In each pole of a circuit breaker this part swings ten copper fingers against the fixed contact. In mm from its axle (y toward the fixed contact, z up), x from the pole's middle:

- Steel legs at x ±33.2 join it to the axle, with 4.2 screws at y/z −6/89 and −18/150.
- Fingers: 5 thick, pitch 6.5, on a Ø8 pin at 12/107. Their hubs' backs are round, radius 12. They rock 6°.
- Two Ø5 springs behind each finger, at z 131 and 141, seated at y −14.
- Drive links, x 4.6 to 10.6 on both sides, on a Ø8 pin at −18/109.
- Short circuit: 14 kN on three poles. One has the full peak, the others half: 14/(1 + ¼ + ¼) = 9.3 kN, pressing the hubs away from the fixed contact.
- Live at 690 V, arcs close above; 3,000 operations.
- 6,000 a year.

The carrier has to insulate the drive from live fingers beside an arc, so I compression mould it in BMC, which stands heat and tracking.

The 9.3 kN would bend a long 8 mm pin. Behind the pin, therefore, runs a trough of 12.2 mm radius: after 0.2 mm the hubs bear on the moulding, with 9,300/(10 x 5 x 10.6) = 18 MPa. The eyes for the drive links stand straight behind it, about 8 mm wide each.

Outside the eyes two fingers a side overhang, and bend the web with 930 x (3.75 + 10.25) = 13 N·m. It is 7.8 mm thick and 25 mm high there: 13,000/(25 x 7.8²/6) = 51 MPa, roughly half what BMC stands.

Twenty holes of 5.4 mm, 18 mm deep, keep the springs straight. Fins of 1.36 mm fill the 1.5 mm gaps between the fingers; they guide them and keep gas off the springs. A ledge below the trough stops the fingers' tails. The eyes are reamed in line after moulding.

The model, in CadQuery:

```python
"""Contact carrier."""

import cadquery as cq

DRAFT = 0.5
SIDES = (-1, 1)
CARRIER_HALF = 33.2
CARRIER_EYE, CARRIER_EYES_X, FINGER_PIN, CARRIER_Z = (-18, 109), (11, 19), (12, 107), (83, 156)
LEG_SCREWS = [(-6, 89), (-18, 150)]
FINGERS = 10
FINGER_PITCH = 6.5
FINGER_HUB_R = 12
FINGER_SEAT_PLAY = 0.2
FINGERS_X = [(i - (FINGERS - 1) / 2) * FINGER_PITCH for i in range(FINGERS)]
SPRING_ROWS = (131, 141)
SPRING_FLOOR = -14
PIN_D = 8


def bar(half, *corners):
    """A bar from x = -half to half, of corners (y, z), or (y, z, radius) where they are rounded."""
    body = (
        cq.Workplane("YZ", origin=(-half, 0, 0))
        .polyline([corner[:2] for corner in corners])
        .close()
        .extrude(2 * half)
    )
    for corner in corners:
        if len(corner) > 2:
            y, z, radius = corner
            body = body.edges(cq.selectors.NearestToPointSelector((0, y, z))).fillet(radius)
    return body


def make_contact_carrier():
    """A short circuit presses each finger's hub into the trough, straight in front of the drive links' eyes, so that the pin is spared."""
    ledge, (foot, top) = FINGER_PIN[0] - 10, CARRIER_Z
    fins = [x + FINGER_PITCH / 2 for x in FINGERS_X[:-1]] + [s * (CARRIER_HALF - 0.68) for s in SIDES]

    # eyes for the drive links
    eyes = (
        cq.Workplane("XZ", origin=(0, -6, 0))
        .pushPoints([(s * sum(CARRIER_EYES_X) / 2, 112) for s in SIDES])
        .rect(CARRIER_EYES_X[1] - CARRIER_EYES_X[0], 32)
        .extrude(21, taper=DRAFT)
        .intersect(bar(20, (-27, 100, 8), (-6, 97), (-6, 126), (-22.5, 126), (-27, 114, 8)))
    )

    piece = bar(
        CARRIER_HALF,
        (-12, foot + 0.2, 2), (ledge, foot), (ledge, 94), (1, 95), (1, 122.5), (4, 126), (4, top, 2), (-23, top - 0.3, 3),
        (-23, 124, 2), (-8, 122, 2), (-8, 97, 2), (-12, 95, 1),
    ).union(eyes)

    hubs = (
        cq.Workplane("YZ", origin=(-CARRIER_HALF, 0, 0))
        .pushPoints([FINGER_PIN])
        .circle(FINGER_HUB_R + FINGER_SEAT_PLAY)
        .extrude(2 * CARRIER_HALF)
    )
    piece = piece.cut(hubs)

    # fins guide the fingers and keep gas off the springs
    upper_fins = (
        cq.Workplane("ZX", origin=(0, 3.5, 0))
        .pushPoints([(150, x) for x in fins])
        .rect(7, 1.36)
        .extrude(8.5, taper=DRAFT)
    )
    lower_fins = (
        cq.Workplane("ZX", origin=(0, ledge - 0.5, 0))
        .pushPoints([(88.5, x) for x in fins])
        .rect(9, 1.36)
        .extrude(7.5, taper=DRAFT)
    )
    piece = piece.union(upper_fins).union(lower_fins)

    springs = (
        cq.Workplane("XZ", origin=(0, 4, 0))
        .pushPoints([(x, z) for x in FINGERS_X for z in SPRING_ROWS])
        .circle(5.4 / 2)
        .extrude(4 - SPRING_FLOOR, taper=DRAFT)
    )
    pin = (
        cq.Workplane("YZ", origin=(-20, 0, 0))
        .pushPoints([CARRIER_EYE])
        .circle(PIN_D / 2)
        .extrude(40)
    )
    piece = piece.cut(springs).cut(pin)

    for s in SIDES:
        screws = (
            cq.Workplane("YZ", origin=(s * CARRIER_HALF, 0, 0))
            .pushPoints(LEG_SCREWS)
            .circle(3.3 / 2)
            .extrude(-s * 12)
        )
        piece = piece.cut(screws)
    return piece


result = make_contact_carrier()
```
